We need a holder for the inductive end-of-travel switch on a cutting gantry's moving plates. It hangs under a steel or aluminium plate. Take the plate's underside as z = 0 and the midpoint between its two M6 clearance holes as x = y = 0. The holes lie at x = ±14 mm, and their screw heads seat 13.5 mm above the underside.

The switch is M12 x 1 and 55 mm long, threaded for 49 mm from its nose. It points along +y, 25 mm below the plate. The steel flag passes at y = 30 mm, and we want a 2.5 mm gap. A locknut, 18 mm across flats and 6 mm thick, goes on behind. There is dust and vibration but no working load. Make 60 a year.

The holder only has to keep a light switch at a set distance, so I mill it from 6061 and anodise it against damp dust. It is 44 x 20 x 40 mm.

The M12 x 1 thread runs through the 20 mm thickness. Turning the switch sets the gap, and the nut locks it against the rear face. With the nose at y = 27.5, 17.5 mm stands free of the front face. Below the thread 9 mm of metal remains, and the nut's whole face has a seat.

Two M6 threads, 14 mm deep, enter from the top at x = ±14. They end above the switch thread, with 8 mm between. An M6 x 25 screw engages for 11.5 mm, almost two diameters.

CAD program (build123d, mm):

```python
"""Switch block."""

import math
from build123d import *

DOWN = (0, 0, -1)
RIGHT = (1, 0, 0)
BACK = (0, 1, 0)


def grid(xs, ys):
    return [(x, y) for x in xs for y in ys]


def pair(distance, middle=0):
    return (middle - distance / 2, middle + distance / 2)


PITCH = {3: 0.5, 4: 0.7, 5: 0.8, 6: 1, 8: 1.25, 10: 1.5, 12: 1.75, 16: 2, 20: 2.5}
TAP_DRILL = {3: 2.5, 4: 3.3, 5: 4.2, 6: 5, 8: 6.8, 10: 8.5, 12: 10.2, 16: 14, 20: 17.5}
DRILL_POINT = 140
SWITCH_THREAD = 12
SWITCH_BLOCK = (44, 20, 40)
SWITCH_DROP = 25
SWITCH_SCREWS = pair(28)
FROM_BASE = (Align.CENTER, Align.CENTER, Align.MIN)


def facing(way, spot=(0, 0, 0)):
    """A place whose +z points the given way."""
    way = Vector(way)
    return Plane(spot, x_dir=BACK if abs(way.X) > 1e-6 else RIGHT, z_dir=way).location


def at_z(z, spots):
    return [(x, y, z) for x, y in spots]


def block(xs, ys, zs, mode=Mode.ADD):
    with Locations((sum(xs) / 2, sum(ys) / 2, sum(zs) / 2)):
        Box(abs(xs[1] - xs[0]), abs(ys[1] - ys[0]), abs(zs[1] - zs[0]), mode=mode)


def boss(spots, way, d, long, mode=Mode.ADD):
    with Locations(*[facing(way, spot) for spot in spots]):
        Cylinder(d / 2, long, align=FROM_BASE, mode=mode)


def hole(spots, way, d, deep):
    boss(spots, way, d, deep, Mode.SUBTRACT)


def drill_point(spots, way, d, deep):
    with Locations(*[facing(way, Vector(spot) + Vector(way) * deep) for spot in spots]):
        Cone(d / 2, 0, d / 2 / math.tan(math.radians(DRILL_POINT / 2)), align=FROM_BASE, mode=Mode.SUBTRACT)


def tapped(spots, way, d, deep):
    """Blind threads, drilled three pitches deeper."""
    drilled = deep + math.ceil(3 * PITCH[d])
    hole(spots, way, d, deep)
    hole(spots, way, TAP_DRILL[d], drilled)
    drill_point(spots, way, TAP_DRILL[d], drilled)


wide, thick, high = SWITCH_BLOCK
with BuildPart() as part:
    block(pair(wide), pair(thick), (-high, 0))
    hole([(0, -thick / 2, -SWITCH_DROP)], BACK, SWITCH_THREAD, thick)
    tapped(at_z(0, grid(SWITCH_SCREWS, (0,))), DOWN, 6, 14)

result = part.part
```
